The base stands on a machine frame and carries a 10 kg picking arm that turns on it. Heights run from the frame's top; x points forward from the waist axis.

- Frame: four M16 anchors on a 250 mm square; open below the motor.
- Waist reducer: Ø182 body down to 232, Ø222 flange at 264, ten tapped M8 holes on Ø204.
- Its input gear: Ø132 from 214 to 226; bearing 70 × 90 × 10 from 203 to 213.
- Cable tube: Ø56, turns with the arm and reaches down to 187; shaft seal 56 × 68 × 7 from 195.
- Motor: 100 mm square, 176 long, shaft up, axis at y −84, face at 190; pilot Ø95, four M8 on Ø115; pinion Ø42, up to 228. It must come out downward.
- Connector plate: at x −212, centred at 114; six M5 over 162 × 162 mm.
- Side cover: shuts the 84 mm wide opening beside the motor; two M5 from above, at x ±82, y −139, height 170.
- Leads: a harness clamp (M5) at x −72, y 24 and an earth stud (M4) at x −72, y −30, both at height 70.
- Loads: 2,000 N·m tilting, 5,000 in an overrun, in any direction; 1,225 turning.
- A Ø24 stop pin on radius 148, forward at zero, reaches down to 254. Stop it just beyond 170° each way, at up to 40 kN.
- Indoor dust and splashes; 1,500 a year.

The base must hold reducer, gear bearing and motor in line while the arm tries to tip it. Cast iron suits this: it is stiff and cheap, and this part doesn't move. An overrun toward a corner pulls one anchor with 5,000 ÷ 0.354 = 14 kN, which the 20 mm of foot under its head can bear.

Sand casting over two cores gives a room below for motor and leads, and a grease chamber above, with a deck of about 10 mm between them. Outer walls below the deck are about 10 mm too, but about 30 or more through the shoulders, which are solid. The seats for reducer, bearing and seal all open upward, so one set-up can bore them on one axis. The motor's pilot is cut from below.

The shaft seal is pressed against a ledge round the cable hole. Under a flat deck it would be only 195 − 193 = 2 mm thick, and a sand-cast wall can vary by 1 mm or more, so the ledge might break. The deck's underside therefore comes down to 191 within Ø80 round the hole, which makes the ledge 195 − 191 = 4 mm.

Two shoulders run out to the front anchors. The rear widens into a tunnel that ends at the connector plate. The stop is a 25 mm wide lug at the back: with the pin's own radius it acts at asin(24.2 ÷ 148) = 9.4° from the rear, so at 170.6°.

CAD program (build123d, mm):

```python
"""Base."""

import math
from collections import namedtuple
from functools import cache
from build123d import *

DRAFT = 1.5
LEAD_IN, SEAL_LEAD_IN = (0.4, 45), (1.2, 30)  # depth and angle; the second opens wider than an O-ring in its groove
X, Y, Z = Vector(1, 0, 0), Vector(0, 1, 0), Vector(0, 0, 1)
FOOT, FOOT_HIGH, ANCHORS = 283, 22, 250
NECK_R, NECK_Z, BASE_TOP, J1_GREASE_SLANT = 120, 232, 264, 25
DECK_Z, DECK_TOP = 190, 203
REAR_X, ARCH_TOP, ARCH_R = -212, 258, 104
PLATE_Z = 114
PLATE_SCREWS = [(y, z) for y in (-81, 81) for z in (-81, 0, 81)]
PLATE_WINDOW = (-72, 72, -83, 83, 12)
POST_Z, BASE_CLAMP, BASE_EARTH = 70, (-72, 24), (-72, -30)
BAY_TOP = 170
BAY_SCREWS = [(-82, -139), (82, -139)]
J1_STOP_R = 148
TURRET_PAD_Y = -28
TURRET_EARTH = (-66, 464)
ARM_PAD_Y = -126
DUCT_X = -68
ARM_EARTH = (DUCT_X + 20, 292)
STANDOFF_Z = 68
ELBOW_EARTH = (84, -38)
PITCH = {2.5: 0.45, 3: 0.5, 4: 0.7, 5: 0.8, 6: 1, 8: 1.25, 10: 1.5, 12: 1.75, 16: 2}
CLEAR = {2.5: 2.9, 3: 3.4, 4: 4.5, 5: 5.5, 6: 6.6, 8: 9, 10: 11}
Motor = namedtuple("Motor", "name square flange stator length pilot pcd screw shaft reach key cap plug torque peak grams")
LARGE = Motor("2 kW", 100, 12, 118, 155, 95, 115, 8, 19, 28, 6, 76, 19, 6.4, 19, (3900, 1500, 1200))
PILOT_HIGH = 5
J1_BODY = 182
J1_TUBE = 56
Spur = namedtuple("Spur", "module pinion wheel")
J1_SPUR = Spur(1.5, 26, 86)
J1_MOTOR_Y = -J1_SPUR.module * (J1_SPUR.pinion + J1_SPUR.wheel) / 2
CENTRE_BEARING = (70, 90, 10)
J1_SEAL = (J1_TUBE, 68, 7)
FOREARM_POST_Y = 32
FOREARM_EARTH = (610, 0)


def tan(degrees):
    return math.tan(math.radians(degrees))


def polar(r, degrees, centre=(0, 0)):
    return centre[0] + r * math.cos(math.radians(degrees)), centre[1] + r * math.sin(math.radians(degrees))


def circle_of(count, d, first=0, centre=(0, 0)):
    return [polar(d / 2, first + 360 * k / count, centre) for k in range(count)]


def level(z, x=0, y=0, way=1):
    """A level plane that looks up (or down, with y reversed)."""
    return Plane((x, y, z), X, Z * way)


def side(y, x=0, z=0, way=-1):
    """A plane with x and z as its axes that looks to -y (or to +y, with z reversed)."""
    return Plane((x, y, z), X, Y * way)


def across(x, y=0, z=0, way=1):
    """A plane with y and z as its axes that looks to +x (or to -x, with z reversed)."""
    return Plane((x, y, z), Y, X * way)


def flipped(points):
    """The same places, seen from the other side of their plane."""
    return [(p[0], -p[1], *p[2:]) for p in points]


def outline(points):
    """A face through corners (x, y) or (x, y, radius)."""
    edges, ends = [], []
    if sum(p[0] * q[1] - q[0] * p[1] for p, q in zip(points, [*points[1:], points[0]])) < 0:
        points = points[::-1]
    for k, p in enumerate(points):
        here = Vector(p[:2])
        a, b = ((Vector(points[j % len(points)][:2]) - here).normalized() for j in (k - 1, k + 1))
        r, half = p[2] if len(p) > 2 else 0, math.radians(a.get_angle(b)) / 2
        ends.append((here + a * (r / math.tan(half)), here + b * (r / math.tan(half))))
        if r:
            edges.append(Edge.make_three_point_arc(ends[-1][0], here + (a + b).normalized() * (r / math.sin(half) - r), ends[-1][1]))
    edges += [Edge.make_line(p[1], q[0]) for p, q in zip(ends, ends[1:] + ends[:1]) if (p[1] - q[0]).length > 1e-6]
    return Face(Wire(edges))


def oblong(x0, x1, y0, y1, r=0):
    return [(x0, y0, r), (x1, y0, r), (x1, y1, r), (x0, y1, r)]


def prism(points, high, plane=Plane.XY, draft=0, edge=0):
    """An outline drawn out along the plane's normal, with draft and a rounded far edge."""
    face = outline(points)
    solid = Solid.extrude_taper(face, Z * high, draft) if draft else Solid.extrude(face, Z * high)
    if edge:
        solid = solid.fillet(edge, solid.edges().group_by(Axis.Z)[-1])
    return solid.moved(plane.location)


def turned(profile, plane=Plane.XY):
    """A profile of (radius, z) corners, revolved about the plane's normal."""
    return Solid.revolve(outline(profile).moved(Plane.XZ.location), 360, Axis.Z).moved(plane.location)


def rod(d, z0, z1, plane=Plane.XY, at=(0, 0)):
    return Solid.make_cylinder(d / 2, z1 - z0, Plane((*at, z0))).moved(plane.location)


def boss(d, deep, plane, at=(0, 0), draft=3):
    """A cast boss whose top, d across, lies in the plane."""
    return Solid.make_cone(d / 2 + deep * tan(draft), d / 2, deep, Plane((*at, -deep))).moved(plane.location)


Bore = namedtuple("Bore", "name plane d deep cored fit", defaults=(0, LEAD_IN))  # fit: the lead-in of a seat, or False
Spigot = namedtuple("Spigot", "name plane d deep rough")
Pocket = namedtuple("Pocket", "name plane points deep")
Holes = namedtuple("Holes", "name plane points d deep kind through", defaults=("drill", False))  # kind: drill, seat, ream or tap


def shifted(plane, at):
    return Plane(plane.from_local_coords((*at, 0)), plane.x_dir, plane.z_dir)


def tapped(name, plane, points, d, deep, through=False):
    return Holes(name, plane, points, d, deep, "tap", through)


def drilled(name, plane, points, d, deep):
    return Holes(name, plane, points, d, deep, "drill", True)


def cutters(f):
    if isinstance(f, Bore):
        if not f.fit:
            return [rod(f.d, -f.deep, 0, f.plane)]
        r, (c, angle) = f.d / 2, f.fit
        return [turned([(0, -f.deep), (r, -f.deep), (r, -c), (r + c * tan(angle), 0), (0, 0)], f.plane)]
    if isinstance(f, Spigot):
        r, c = f.d / 2, LEAD_IN[0]
        return [turned([(r, -f.deep), (f.rough / 2, -f.deep), (f.rough / 2, 0), (r - c, 0), (r, -c)], f.plane)]
    if isinstance(f, Pocket):
        return [prism(f.points, f.deep, f.plane.offset(-f.deep))]
    profile = [(0, 0), (0, -f.deep), (f.d / 2, -f.deep), (f.d / 2, 0)]
    if f.kind == "tap" and not f.through:
        r, z = (f.d - PITCH[f.d]) / 2, -f.deep - 3 * PITCH[f.d]
        profile[1:2] = [(0, z), (r, z), (r, -f.deep)]
    return [turned(profile, shifted(f.plane, at)) for at in f.points]


def machine(features):
    add(Compound([solid for f in features for solid in cutters(f)]), mode=Mode.SUBTRACT)


def arch(x, r, top, foot=0):
    lean = (top - foot) * tan(DRAFT)
    return outline([(-r - lean, foot), (r + lean, foot), (r, top, r - 4), (-r, top, r - 4)]).moved(across(x).location)


@cache
def base_skin(stock=0):
    with BuildPart() as part:
        add(turned([(0, -stock), (136, -stock), (127, NECK_Z - 6, 6), (NECK_R + 1, NECK_Z, 3), (NECK_R, BASE_TOP + stock), (0, BASE_TOP + stock)]))
        # Cable tunnel with its collar
        loft([arch(x, r, top, -stock) for x, r, top in ((REAR_X, ARCH_R, ARCH_TOP), (-168, ARCH_R, ARCH_TOP), (-152, 95, 248), (-60, 95, 248))], ruled=True)
        # Bulge over the J1 motor, and the shoulders that run out to the front anchors
        add(prism(oblong(-77, 77, -157, -40, 24), 222 + stock, level(-stock), draft=3, edge=11))
        for turn, wider in ((-45, 20), (45, 0)):
            rib = Plane((0, 0, 0), Vector(polar(1, turn)), Z)
            loft([outline(oblong(60, x, -half - wider, half, 10)).moved(rib.offset(z).location) for z, x, half in ((-stock, 154, 38), (162, 148, 33), (224, 118, 28))], ruled=True)
        add([boss(20, BAY_TOP + 2 * stock, level(BAY_TOP + stock), at, DRAFT) for at in BAY_SCREWS])
        add(prism(oblong(-92, 92, -149, -60, 8), BAY_TOP - 4 + stock, level(-stock), draft=DRAFT))
        add(prism(oblong(-FOOT / 2, FOOT / 2, -FOOT / 2, FOOT / 2, 16), FOOT_HIGH + stock, level(-stock), draft=DRAFT, edge=3))
        add(prism(oblong(-J1_STOP_R - 26, -105, -12.5, 12.5, 6), BASE_TOP + stock - 242, level(242), draft=DRAFT))  # lug of the J1 stop
    return part.part


J1_CASE_SCREWS = [p for p in circle_of(12, 204, 15) if p[1] > -90]


def grease_port(plane, deep):
    """The waist reducer's grease inlet, on the motor's side; the outlet is in the arm above, so that fresh grease passes through the reducer."""
    return [tapped("grease port", plane, [(0, 0)], 8, 11), drilled("grease way", plane, [(0, 0)], 6, deep)]


EARTHS = {"base": level(POST_Z, *BASE_EARTH, -1), "turret": side(TURRET_PAD_Y, *TURRET_EARTH, 1), "lower arm": side(ARM_PAD_Y, *ARM_EARTH, 1),
          "elbow": level(STANDOFF_Z, *ELBOW_EARTH), "forearm": side(FOREARM_POST_Y, *FOREARM_EARTH)}


def earth_tap(link):
    """Each link is bonded by a stud on a bare, machined seat."""
    return tapped("earth stud", EARTHS[link], [(0, 0)], 4, 8)


def motor_screws(motor, centre=(0, 0)):
    return circle_of(4, motor.pcd, 45, centre)


@cache
def base_room(stock=0):
    with BuildPart() as room:
        add(turned([(0, -10), (127, -10), (119, 150), (113, DECK_Z + 3, 3), (0, DECK_Z + 3)]))
        add(prism(oblong(-68.5, 68.5, -148.5, -40, 16), DECK_Z + 13, level(-10), draft=3))
        loft([arch(x, r, top, -10) for x, r, top in ((REAR_X + 14, 94, 248), (-172, 94, 248), (-156, 86, 239), (-128, 86, 239), (-113, 86, 196), (-102, 86, 186), (-50, 86, 186))], ruled=True)
        add(prism(oblong(*PLATE_WINDOW), 40, across(REAR_X - 20, 0, PLATE_Z)))
        add(prism([(-42, -10), (42, -10), (38, 160, 14), (-38, 160, 14)], 50, side(-130)))
        add(prism(oblong(-51, 51, -51, 51, 14), 5 + stock, level(DECK_Z + 5, 0, J1_MOTOR_Y, -1), draft=3), mode=Mode.SUBTRACT)
        add(boss(80, 3, level(DECK_Z + 1, way=-1)), mode=Mode.SUBTRACT)  # thickens the ledge under the shaft seal to 4
        add([boss(16, DECK_Z + 9 - POST_Z + stock, level(POST_Z - stock, *at, -1), draft=DRAFT) for at in (BASE_CLAMP, BASE_EARTH)], mode=Mode.SUBTRACT)
    return room.part


def base_chamber():
    r = J1_BODY / 2 - 3
    with BuildPart() as room:
        add(turned([(0, DECK_TOP + 10), (52, DECK_TOP + 10, 2), (53, DECK_TOP, 3), (r - 2, DECK_TOP, 5), (r, BASE_TOP + 10), (0, BASE_TOP + 10)]))
        add([boss(18, 10, level(DECK_TOP + 9), at) for at in motor_screws(LARGE, (0, J1_MOTOR_Y))[:2]], mode=Mode.SUBTRACT)
    return room.part


ANCHOR_HOLES = circle_of(4, ANCHORS * math.sqrt(2), 45)
J1_GREASE = Plane((0, -NECK_R - 1.5, NECK_Z + 9.5), X, Vector(0, *polar(1, 180 - J1_GREASE_SLANT)))
LOCATING_HOLES = [(x, y) for x in (-101, 101) for y in (-131, 131)]
BASE_CUTS = [
    Holes("anchor seats", level(FOOT_HIGH), ANCHOR_HOLES, 34, 2, "seat"),
    Bore("reducer seat", level(BASE_TOP), J1_BODY, 34, J1_BODY - 10, SEAL_LEAD_IN),
    Bore("centre gear bearing seat", level(DECK_TOP + 10), CENTRE_BEARING[1], 10),
    Bore("seal seat", level(DECK_TOP), J1_SEAL[1], 8),
    Bore("relief for the inner ring", level(DECK_TOP), 83, 1, 0, False),
    Bore("cable way", level(DECK_TOP - 8), J1_TUBE + 2, 6, 0, False),
    tapped("bay cover screws", level(BAY_TOP), BAY_SCREWS, 5, 10),
    Bore("motor pilot", level(DECK_Z, 0, J1_MOTOR_Y, -1), LARGE.pilot, PILOT_HIGH + 0.5, 0, SEAL_LEAD_IN),
    Bore("room for the pinion", level(DECK_Z + 5, 0, J1_MOTOR_Y, -1), 46, 36, 0, False),
    tapped("motor screws", level(DECK_Z, 0, J1_MOTOR_Y, -1), motor_screws(LARGE), 8, 15),
    Holes("screw seats", level(DECK_Z, way=-1), flipped(J1_CASE_SCREWS), 15, 4, "seat"),
    tapped("harness clamp", level(POST_Z, *BASE_CLAMP, -1), [(0, 0)], 5, 10),
    earth_tap("base"),
]
BASE_HOLES = [
    drilled("reducer screws", level(BASE_TOP + 3), J1_CASE_SCREWS, CLEAR[8], 75),
    drilled("M16 anchors", level(FOOT_HIGH), ANCHOR_HOLES, 18, FOOT_HIGH + 3),
    drilled("locating holes", level(FOOT_HIGH), LOCATING_HOLES, 8, FOOT_HIGH + 3),
    tapped("connector plate screws", across(REAR_X, 0, PLATE_Z, -1), PLATE_SCREWS, 5, 14, True),
    *grease_port(J1_GREASE, 32),
]

with BuildPart() as part:
    add(base_skin())
    add([base_room(), base_chamber()], mode=Mode.SUBTRACT)
    machine(BASE_CUTS + BASE_HOLES)

result = part.part
```
